- Joins one upright of a forklift's fixed mast to the chassis floor plate, so that the mast can be taken off.
- Datum: the upright's outer face and the middle of its depth.
- The upright is a channel 101.6 mm deep and 44.45 mm wide. A 19 x 38 mm bar runs up its rear face. Both end on the foot.
- The floor plate is 25.4 mm thick. It has three clearance holes for M12, 15 mm inside the outer face, at 24 mm in front of the middle and 24 and 58 mm behind it. They can be reached only from below.
- The moving mast slides past 49 mm inside the outer face, and the fork carriage 62.8 mm in front of the middle. The moving mast's lowest roller runs inside the channel, and comes down to 28.6 mm above the floor plate. A wall stands 25 mm outside and a bulkhead 82.5 mm behind.
- Load: 6.4 kN along the truck at rated load. The lift cylinder's force doesn't pass here, but the 700 kg truck hangs by its mast when a crane lifts it.
- 600 a year.

The upright covers the places where the bolts must go, so the threads have to be in the foot and open downward. I cut the foot from 25.4 mm S355 plate by plasma, weld it to the upright and its bar, and only then drill and tap it, so that welding can't pull the holes out of place.

The three M12 holes are blind. The thread is 17.5 mm deep, and the drill's point stops 1.8 mm short of the top, so it never breaks into the weld. An M12 x 40 screw through the floor plate engages 14.6 mm. Each of the three takes about 2.1 kN sideways.

In plan the foot is 134.7 x 62 mm. It leaves 8 mm in front of the channel and 6 mm behind the bar for weld. Inward it stops 3 mm short of the moving mast, and in front 4 mm short of the carriage, so most of its extra width is outside. Its top lies 3.2 mm under the lowest roller, so a thicker plate wouldn't fit.

CAD program (OpenSCAD, mm):

```openscad
// Mast foot. x = 0 is the middle of the upright's depth, and +x points to the rear.
// y = 0 is the row of bolts, 15 mm inside the upright's outer face; z = 0 is the underside.

$fn = 96;

T19 = 19.05;
T25 = 25.4;
RAIL_W = 101.6;
FOOT_BOLTS = [-24, 24, 58];
FOOT_W = 62;
FOOT_TAP = 17.5;
eps = 0.01;

// A rectangle between two corners, with rounded corners.
module oblong(u0, u1, v0, v1, radius) {
    offset(r = radius) offset(delta = -radius)
        translate([u0, v0]) square([u1 - u0, v1 - v0]);
}

// A hole that opens downward at z = 0.
module drill(diameter, depth) {
    translate([0, 0, -eps]) cylinder(d = diameter, h = depth + eps);
}

// A drilled hole that ends in a 118 degree point.
module blind(diameter, depth) {
    rotate_extrude()
        polygon([
            [0, -eps],
            [diameter / 2, -eps],
            [diameter / 2, depth],
            [0, depth + 0.3 * diameter]
        ]);
}

module mast_foot() {
    difference() {
        linear_extrude(T25)
            oblong(-RAIL_W / 2 - 8, RAIL_W / 2 + T19 + 6, -FOOT_W / 2, FOOT_W / 2, 5);

        // blind, and tapped from below: they end short of the upright's weld
        for (x = FOOT_BOLTS) translate([x, 0, 0]) {
            blind(10.3, FOOT_TAP + 3);
            drill(12, FOOT_TAP);
        }
    }
}

mast_foot();
```
